Behind the working space of each chamber, a bulkhead has a 690 x 300 mm opening. This part closes it and carries a shelf and a mains socket. Sizes run from the opening's centre, x toward the chamber's outer end; the two chambers are mirror images.

- The bulkhead has M4 threads at x = ±355, z = ±158.
- The shelf, 628 mm wide and 180 mm deep, is centred at x = 40 with its underside at z = 46. Its three brackets reach down to z = -149. It bears 50 N.
- The socket is centred at x = 40, z = -2. A 20 mm boss on its back leads the cable through, and its M4 screws sit 30 mm to each side.
- A filter above starts at z = 171, and the floor's top is at z = -185.

An 80 °C plate stands 28 mm behind the bulkhead's front face. Gas is moist, at 37 °C. Yearly need: 100.

One flat plate covers the opening and gives the shelf and its brackets a face to be cemented to. It is 6 mm acrylic, routed to 730 x 338 mm, so it laps the bulkhead by 20 mm at the sides and 19 mm above and below. That rim takes the four corner screws and keeps the heating duct apart from the working space.

The worst shelf load is 50 N at the front edge, 186 mm from the bulkhead. With 316 mm between the screw rows, the upper two screws share 50 x 186 / 316 = 29 N, so four M4 screws are plenty.

The socket's boss passes a 22 mm hole with 1 mm to spare all round. Its screws, like the corner ones, have 4.5 mm holes.

All holes are plain and go straight through. Turned over, the same plate puts the socket on the outer side of the other chamber.

The model, in CadQuery:

```python
"""Baffle, drawn flat: x is the brief's x, y is the brief's z plus 262 mm, and z runs through the thickness."""

import cadquery as cq

SIDES = -1, 1
M4_FREE = 4.5
BAFFLE_T = 6
BAFFLE_Z = 262
BAFFLE_SCREWS = [(s * 355, BAFFLE_Z + t * 158) for s in SIDES for t in SIDES]
SHELF_X = 40
SOCKET = SHELF_X, 260
SOCKET_SCREWS = [(SOCKET[0] + s * 30, SOCKET[1]) for s in SIDES]

w = 730
h = 338
t = BAFFLE_T
r = 3
centre = (0, BAFFLE_Z)

result = (
    cq.Workplane("XY")
    .moveTo(*centre)
    .rect(w, h)
    .extrude(t)
    .edges("|Z")
    .fillet(r)
    .faces(">Z")
    .workplane(origin=(0, 0, 0))
    .pushPoints(BAFFLE_SCREWS + SOCKET_SCREWS)
    .hole(M4_FREE)
    .faces(">Z")
    .workplane(origin=(0, 0, 0))
    .pushPoints([SOCKET])
    .hole(22)
)
```
